A racing quadcopter often lands or crashes tail first, and the end of its metal floor plate needs a soft guard. Datum: midway between the two tail screws, on the plate's underside, y toward the tail.

- Plate: 2.5 mm thick. Its end is a wedge with corners at (±11.2, 1.5), rounded 4 mm, and a point at (0, 20.5), rounded 2.5 mm.
- Screws: M3 at (±8, 0), driven from below, with button heads 5.7 mm wide and 1.65 mm high. They also hold the frame together, so they must tighten on metal. A steel ring, 4.5 mm outside and 1 mm high, is supplied for each and must stay in the guard before assembly.
- The ground is 5.5 mm below the plate.
- Wet grass, grit, repeated blows.
- 3,000 a year.

The guard has to cushion the plate's edge without softening a frame joint. TPU, injection moulded, takes the blows and springs back.

A 3.5 mm sole lies under the plate, 2 mm clear of the ground. A lip 4 mm high follows the wedge with 0.1 mm of play and stands 1.5 mm above the plate's upper face, so the metal edge is covered from behind. At its foot the lip is about 1.5 mm thick.

Each screw hole is 4.4 mm, which grips the 4.5 mm ring. The floor under the head is 1.2 mm thick against the ring's 1 mm: the head squeezes the rubber by 0.2 mm and then stops on steel. The head's pocket is 6.2 mm wide and deep enough to keep the head off the ground. Walls have 1.5 degrees of draft, and the sole's lower edge is rounded 0.8 mm.

The model, in build123d:

```python
"""Tail bumper. The origin is the craft's, so the brief's datum lies at (0, 71.5, 0); z = 0 is the plate's underside."""

import math
from build123d import *

NOSE_POST = (12, -75)
TAIL_POST = (8, 71.5)
CORNER = 1.1  # least inside radius of the routed plates
BOTTOM_HALF = [(0, -73, 3), (15.5, -82, 3.3), (15, -70, 10), (13.5, -52, 130), (17.7, -26.2, CORNER), (25.5, -17, 2), (15.3, -7, 3),
               (15.3, 7, 3), (25.5, 17, 2), (17.7, 26.2, CORNER), (11.2, 73, 4), (0, 92, 2.5)]
LIP_H, LIP_PLAY, DRAFT = 4, 0.1, 1.5
HEAD_POCKET = 6.2
RING_D = 4.5
RING_H = 1
RING_GRIP = 0.1
GUARD_SQUEEZE = 0.2  # by this much a screw's head presses the soft floor before it meets the steel
TAIL_BUMPER_HALF = [(0, 68.5, 0), (3.3, 68.5, 0.8), (5.5, 66, 2.5), (12.4, 66, 4.5), (12.6, 73.8, 5), (0, 95, 3.8)]
BUMPER_T = 3.5
BUMPER_ROUND = 0.8
TAIL_LIP_FROM = 73
FROM_TOP = (Align.CENTER, Align.CENTER, Align.MAX)


def outline(corners):
    """A face through corners (x, y, radius)."""
    rounds = []
    for before, (x, y, r), after in zip(corners[-1:] + corners[:-1], corners, corners[1:] + corners[:1]):
        at = Vector(x, y)
        a, b = (Vector(*before[:2]) - at).normalized(), (Vector(*after[:2]) - at).normalized()
        half = math.radians(a.get_angle(b)) / 2
        reach = r / math.tan(half)
        rounds.append((at + a * reach, at + (a + b).normalized() * (r / math.sin(half) - r), at + b * reach) if r else (at, None, at))
    edges = []
    for (start, middle, end), following in zip(rounds, rounds[1:] + rounds[:1]):
        edges += [Edge.make_three_point_arc(start, middle, end)] if middle else []
        edges += [Edge.make_line(end, following[0])]
    face = Face(Wire(edges))
    return face if face.normal_at().Z > 0 else -face


def flipped(corners, sx=-1, sy=1):
    return [(sx * x, sy * y, r) for x, y, r in corners]


def whole(half):
    """Both sides of a half outline on +x; an end on the axis with no radius is no corner."""
    return [c for c in half if c[0] or c[2]] + [c for c in flipped(half[::-1]) if c[0]]


NOSE_POSTS, TAIL_POSTS = ([(s * x, y) for s in (1, -1)] for x, y in (NOSE_POST, TAIL_POST))
half = TAIL_BUMPER_HALF
posts = TAIL_POSTS
lip_zone = Plane((0, TAIL_LIP_FROM, 0), z_dir=(0, 1, -0.1))

shape = outline(whole(half))
with BuildPart(mode=Mode.PRIVATE) as lip:
    extrude(shape, amount=LIP_H, taper=DRAFT)
    with BuildSketch():
        add(outline(whole(BOTTOM_HALF)))
        offset(amount=LIP_PLAY)
    extrude(amount=LIP_H, taper=-DRAFT, mode=Mode.SUBTRACT)
    split(bisect_by=lip_zone)
with BuildPart() as guard:
    extrude(-shape, amount=BUMPER_T, taper=DRAFT)
    fillet(guard.edges().group_by(Axis.Z)[0], BUMPER_ROUND)
    add(lip.part)
    with Locations(*[(x, y, -RING_H - GUARD_SQUEEZE) for x, y in posts]):
        Cone(HEAD_POCKET / 2 + 0.1, HEAD_POCKET / 2, BUMPER_T, align=FROM_TOP, mode=Mode.SUBTRACT)
        Hole((RING_D - RING_GRIP) / 2)

result = guard.part
```
